A robot's upper arm is an aluminium tube glued into a cast socket at each end. Six M6 × 16 countersunk screws per end back up the glue, but the tube's wall is only 3 mm there, so they have nothing to bite in. Your part gives them thread.

Heights are from the socket's floor. The socket is bored 109.1 mm and 42 mm deep. The tube's end is 109 mm outside and bored 103 mm for 40 mm of its length; it must end up 3 mm above the floor. The screws come in radially at 21 mm, evenly spaced, through clear holes in socket and tube, and their heads finish on a 121 mm circle. Should the glue let go, the screws must carry 459 N m of twist. Cables and their plugs pass through the middle, so leave 70 mm open. Everything is bonded together in a jig. 600 a year.

I make it a ring of 6061-T6, the tube's own family of metal, so glue and heat treat both alike. It is turned from thick tube, which wastes little, and tapped in a jig.

The ring is 102.9 mm outside, 0.1 mm under the tube's bore for the glue. Its bore is 86 mm, which keeps the cables' way open and leaves a wall of 8.4 mm. A 16 mm screw whose head ends on 121 mm reaches in to a radius of 44.5 mm, so about 7 mm of it lies in the thread, more than its diameter.

At the floor a collar, 108 mm across and 3 mm thick, carries the tube's end. It sets the tube's height and so brings its holes level with the threads, without a gauge. The ring is 38 mm long, so it backs nearly all of the tube inside the socket.

If the glue fails, 459 N m at a radius of 54.5 mm is 1.4 kN a screw, easy for an M6.

The part in CadQuery (millimetres):

```python
"""Upper insert."""

import cadquery as cq

LEAD_IN = 0.5
BOND, INSERT_COLLAR = 0.1, 3  # glue gap on the diameter
bore, depth, insert_d, collar = 103, 42, 86, 108
count, m = 6, 6  # a circle of screws


def insert_profile():
    """A ring that is bonded into a tube's end and takes the screws. z = 0 is the socket's floor"""
    r, R, end = insert_d / 2, (bore - BOND) / 2, depth - 4
    return [(r + 1, 0), (collar / 2 - LEAD_IN, 0), (collar / 2, LEAD_IN), (collar / 2, INSERT_COLLAR),
            (R, INSERT_COLLAR), (R, end - 1), (R - 1, end), (r + 1, end), (r, end - 1), (r, 1)]


def insert_holes():
    length = (bore - insert_d) / 2 + 1
    hole = (
        cq.Workplane("YZ", origin=(bore / 2 - length, 0, depth / 2))
        .circle(m / 2)
        .extrude(length)
    )
    return [hole.rotate((0, 0, 0), (0, 0, 1), (k + 0.5) * 360 / count) for k in range(count)]


result = cq.Workplane("XZ").polyline(insert_profile()).close().revolve(360, (0, 0), (0, 1))
for hole in insert_holes():
    result = result.cut(hole)
```
